- A robot joint's motor shaft is stopped when a spring-loaded pin drops into the path of this part.
- Pin: collar Ø7, centred 19.5 mm from the shaft's axis. It needs about 2.2 ms to drop 1.5 mm. The shaft turns at up to 3,950 rpm.
- The part is gripped between two friction linings, 24.7 bore and Ø30, and slips between them at 1.0 N·m. It runs on a Ø24.5 step.
- The lifted collar's underside is 2 mm above the lower lining; when dropped it reaches 0.5 mm below that lining's top.
- Fixed legs stand round the brake, nearest at radius 18.2.
- It takes repeated blows from the pin. Yearly need: 6,000.

The pin must find a gap at full speed, so the gaps have to be long and the points few and narrow. Four points 4 mm wide leave the Ø7 collar about 61° free between them. At 3,950 rpm that lasts 61 / 23.7 = 2.6 ms, against the 2.2 ms it needs. The margin is small and has to be tested.

The points end at Ø35. They overlap the collar by 1.5 mm and pass 0.7 mm inside the fixed legs.

At 1.0 N·m the pin pushes with about 60 N. Some 2 mm out from the ring, that bends a 4 x 1.5 mm point with 120 / 4 = 30 MPa. The blows add to this, so I choose hardened spring steel, with 0.8 mm radii at tips and roots.

At 1.5 mm thick the star stays 0.5 mm under the lifted collar. It is flat, so it is pierced and blanked from strip.

The model, in build123d:

```python
"""Brake star. At 3950 rpm a gap stays 2.6 ms under the pin, which needs 2.2 ms to drop through the star's thickness."""

from build123d import *

HUB_STEP_D = 24.5
HUB_D = 30
STAR_T = 1.5
STAR_TIP_D = 35
STAR_POINTS = 4
STAR_POINT_W = 4
STAR_BORE = HUB_STEP_D + 0.2

with BuildPart() as star:
    with BuildSketch() as outline:
        Circle(HUB_D / 2)
        with PolarLocations(HUB_D / 2, STAR_POINTS):
            Rectangle(STAR_TIP_D - HUB_D, STAR_POINT_W)
        fillet(outline.vertices(), 0.8)
        Circle(STAR_BORE / 2, mode=Mode.SUBTRACT)
    extrude(amount=STAR_T)

result = star.part
```
